- Leads the vacuum of one gripper channel from an air block up to a pressure sensor under a circuit board.
- Datum: the block's top face, heights upward.
- Block: 6 mm reamed hole, 5.3 deep.
- Sensor: its body's underside lies at 33.5. A port, 2.9 mm across its barb, points down from there for 6 mm.
- A soft silicone sleeve, 6.5 mm outside and 3.5 long, sits on that port against the body. It seals when pressed shorter by a fifth.
- The board comes down from above with the sensor already soldered, so the joint closes blind and may be a few tenths off centre.
- Hardly any air flows; no load but the sleeve's.
- 4,000 a year.

A hose would have to be pushed on by hand under a board that is already in place. A stiff pipe lets the joint close by itself as the board comes down. I turn it from 6061 bar, complete in one chucking.

The height follows from the sleeve: 33.5 - 3.5 + 0.7 = 30.7 mm above the block.

The bore is 4 mm. The sensor's port enters it by 3.2 mm with about half a millimetre free all round, so a small offset does not bend the port. The outside is 7 mm, which gives the 6.5 mm sleeve a full flat ring to land on.

At the foot, a spigot of 6.03 mm is pressed 4.5 mm deep into the reamed hole and seals there without a thread. The step up to 7 mm stops it at the right height, and a slim taper at the end starts it straight.

The model, in CadQuery:

```python
"""Standpipe. It leads a channel up to its sensor, whose port enters freely and whose seal lands on its top."""

import cadquery as cq

z_board = 88.5
z_rail = 52
sensor_h, sensor_seal, sensor_squeeze = 3, (6.5, 2.4, 3.5), 0.7
standpipe_d, standpipe_bore, standpipe_spigot, standpipe_press = 7, 4, (6, 4.5), 0.03
standpipe_h = z_board - sensor_h - sensor_seal[2] + sensor_squeeze - z_rail


def standpipe_outline():
    """The standpipe's turned outline from its spigot up; z = 0 is its shoulder."""
    r, length = (standpipe_spigot[0] + standpipe_press) / 2, standpipe_spigot[1]
    return [(r - 0.25, -length), (r, 0.7 - length), (r, 0), (standpipe_d / 2, 0), (standpipe_d / 2, standpipe_h)]


outline = standpipe_outline()
pipe = (
    cq.Workplane("XZ")
    .polyline([(standpipe_bore / 2, outline[0][1]), *outline, (standpipe_bore / 2, standpipe_h)])
    .close()
    .revolve(360, (0, 0), (0, 1))
)

result = pipe
```
